- Job: passes a motor pinion's torque to the hollow input shaft of a robot's swing reducer.
- Datum: the gear's lower face on the swing axis, z = 0.
- Pinion: 30 teeth, module 2.5, 20°, axis 170 mm away, teeth from z = 0 to 30 mm.
- Input shaft below: 176 mm outside diameter, end face at z = 5 mm, eight M8 threads on a 150 mm circle.
- A fixed 110 mm tube passes through the middle.
- Chamber: 440 mm diameter, ceiling at z = 33 mm.
- Load: 185 N m at peak, in both directions, at up to 930 rpm.
- Runs in oil. Play adds to the robot's placing error.
- One per robot, 300 a year.

The centre distance sets the tooth count: 2 × 170 / 2.5 − 30 = 106 teeth, on a 270 mm blank. Each tooth is thinned by 0.12 mm so that the pair never jams, while play stays small.

The tooth force at peak is 185 / 0.1325 = 1,400 N. Over a 26 mm face, with a form factor of 0.45, bending is 1,400 / (26 × 2.5 × 0.45) = 48 MPa. Strength is ample, so wear decides the material. 16MnCr5 is hobbed soft and then case-hardened.

A recess of 176 mm, 5 mm deep, centres the gear on the shaft and is ground after hardening, because distortion there would make the teeth run out. The screw heads sink 9 mm into the top, leaving 12 mm of steel under them and nothing to strike the ceiling. The 118 mm bore clears the fixed tube by 4 mm.

CAD program (CadQuery, mm):

```python
"""Centre gear."""

import math
import cadquery as cq

CLEAR = {3: 3.4, 4: 4.5, 5: 5.5, 6: 6.6, 8: 9, 10: 11, 12: 13.5, 16: 17.5, 20: 22, 24: 26}  # ISO 273 medium
HEAD = {3: 5.5, 4: 7, 5: 8.5, 6: 10, 8: 13, 10: 16, 12: 18, 16: 24, 20: 30}  # ISO 4762
SINK = {m: (math.ceil(head + 1.5), m + 1) for m, head in HEAD.items()}  # counterbores: diameter, depth
LEAD_IN = 0.8


def polar(radius, angle):
    return radius * math.cos(math.radians(angle)), radius * math.sin(math.radians(angle))


GEAR_MODULE = 2.5
GEAR_TEETH = 106
BACKLASH = 0.12
GEAR_WIDTH = 26
GEAR_PILOT = (176, 5)
GEAR_BORE = 118


def gear_outline(teeth):
    """Involute spur teeth of 20 degrees, with a tooth on the x axis."""
    pitch = GEAR_MODULE * teeth / 2
    base, root, tip = pitch * math.cos(math.radians(20)), pitch - 1.25 * GEAR_MODULE, pitch + 1.1 * GEAR_MODULE

    def involute(radius):
        angle = math.acos(min(base / radius, 1))
        return math.tan(angle) - angle

    def spot(radius, tooth, hand):
        half = (math.pi * GEAR_MODULE / 2 - BACKLASH) / (2 * pitch) + involute(pitch) - involute(radius)
        return polar(radius, 360 * tooth / teeth + hand * math.degrees(half))

    outline = cq.Workplane("XY").moveTo(*spot(root, 0, -1))
    for k in range(teeth):
        if k:
            outline = outline.lineTo(*spot(root, k, -1))
        outline = (
            outline.threePointArc(spot(pitch, k, -1), spot(tip, k, -1))
            .lineTo(*spot(tip, k, 1))
            .threePointArc(spot(pitch, k, 1), spot(root, k, 1))
        )
    return outline.close()


outer = GEAR_MODULE * (GEAR_TEETH + 2) / 2
bore = GEAR_BORE / 2
pilot, pilot_depth = GEAR_PILOT[0] / 2, GEAR_PILOT[1]

# turned blank, each outside edge with its lead-in
blank = (
    cq.Workplane("XZ")
    .polyline([
        (outer - LEAD_IN, 0),
        (outer, LEAD_IN),
        (outer, GEAR_WIDTH - LEAD_IN),
        (outer - LEAD_IN, GEAR_WIDTH),
        (bore + LEAD_IN, GEAR_WIDTH),
        (bore, GEAR_WIDTH - LEAD_IN),
        (bore, pilot_depth + LEAD_IN),
        (bore + LEAD_IN, pilot_depth),
        (pilot, pilot_depth),
        (pilot, LEAD_IN),
        (pilot + LEAD_IN, 0),
    ])
    .close()
    .revolve(360, (0, 0, 0), (0, 1, 0))
)

# counterbored screw holes
blank = (
    blank.copyWorkplane(cq.Workplane("XY", origin=(0, 0, GEAR_WIDTH)))
    .polarArray(150 / 2, 180 / 8, 360, 8)
    .cboreHole(CLEAR[8], *SINK[8])
)

# teeth
result = blank.intersect(gear_outline(GEAR_TEETH).extrude(GEAR_WIDTH))
```
